We need the pin that joins a spring balancer's rod end to the swinging arm of a heavy robot, 150 a year.

Take the back face of the arm's ear as zero. The ear has a 35 mm bore, 102.5 mm long, and its back face is flat to 80 mm across. The rod end's ball has a 35 mm bore and sits from 102.5 to 127.5 mm. The pin goes in from the back and must hold the ball on.

The rod pulls with up to 26 kN across the pin, at the middle of the ball. The arm swings through 125°, and the ball joint has to take all the movement, so the pin mustn't turn in the ear. A 6 mm dowel stands 8 mm out of the back face, 26 mm from the bore's axis. The robot is hosed down.

The ball overhangs the ear, so the pin is a short cantilever. From the ear's face to the middle of the ball is 12.5 mm, and 26 kN × 12.5 mm gives 325 Nm. On a 34.95 mm pin that is 78 MPa, easy for quenched and tempered 42CrMo4. I turn it from bar and leave it bright, so it needs grease against the hosing.

The 0.05 mm of play lets it slide in by hand. A head 66 mm across and 8 mm thick rests on the ear's back face. It is wide enough for a 6.5 mm hole over the dowel, and that keeps the pin from turning. At the other end a circlip groove starts at 127.5 mm, right behind the ball. It lies outside the loaded length, so it doesn't weaken the pin. Another 3.4 mm of pin beyond the groove backs the ring up.

The dowel alone doesn't make sure that the ball joint takes all the movement, because a loose ball can turn on the pin too. At a friction of 0.2 it would slip on the pin at 26 kN × 0.2 × 17.5 mm = 91 Nm, but in its housing, on a sphere 47 mm across, only at 122 Nm. So I have the ball bonded on over its full 25 mm with high-strength retaining compound. At 122 Nm that sees 2.5 MPa, and on clean steel it holds over 15. The dowel then sees 4.7 kN at most, or 166 MPa in shear, less what the friction in the ear takes.

The pin's end reaches the ball through the ear, so the ear's bore must be clean and dry, and only the 100 mm of pin next to the head are greased beforehand. The compound goes into the ball's bore, and what the pin pushes out is wiped off before the ring goes on, so that none runs into the ball joint. The arm stands still until it has cured, and then the pin's head and tip get their grease. To part the joint, the fitter first takes the springs' pull off the rod, then takes the ring off the pin, heats the ball to about 250 °C and drives the pin back. That softens the ball, so a new rod end goes in.

CAD program (OpenSCAD, mm):

```openscad
// Eye pin. A dowel through its head keeps it from turning in the ear. The ear's back face lies at z = 85, and the ball sits toward +z, bonded on with retaining compound.

$fn = 96;
eps = 0.01;

PLAY = 0.05;  // comes off a spigot's diameter
SHAFT_CLIP_GROOVE = 33;  // DIN 471, for a 35 mm shaft
CLIP_SLOT = 1.6;
BALANCER_Y = 200;
TRUNNION_D = 35;
EYE_W = 25;
EAR_BACK = 85;
EYE_PIN_HEAD = 66;
EYE_PIN_HEAD_T = 8;
EYE_DOWEL_R = 26;
EYE_DOWEL_D = 6.5;

pin = TRUNNION_D - PLAY;
clip = BALANCER_Y + EYE_W / 2;
top = EAR_BACK - EYE_PIN_HEAD_T;

// A piece turned about z from bar: points (diameter, height).
module turned(section) {
    rotate_extrude()
        polygon([for (p = section) [p[0] / 2, p[1]]]);
}

// A groove in the round face d, down to root, between two heights.
module groove(d, root, low, high) {
    turned([[root, low], [d + 2, low], [d + 2, high], [root, high]]);
}

module eye_pin() {
    difference() {
        turned([
            [0, top],
            [EYE_PIN_HEAD - 2, top],
            [EYE_PIN_HEAD, top + 1],
            [EYE_PIN_HEAD, EAR_BACK - 0.5],
            [EYE_PIN_HEAD - 1, EAR_BACK],
            [pin, EAR_BACK],
            [pin, clip + 4],
            [pin - 2, clip + 5],
            [0, clip + 5]
        ]);

        // The groove of a circlip that stands on the height clip.
        groove(TRUNNION_D, SHAFT_CLIP_GROOVE, clip, clip + CLIP_SLOT);

        // Dowel hole through the head.
        translate([EYE_DOWEL_R, 0, top - eps])
            cylinder(d = EYE_DOWEL_D, h = EYE_PIN_HEAD_T + 2 * eps);
    }
}

eye_pin();
```
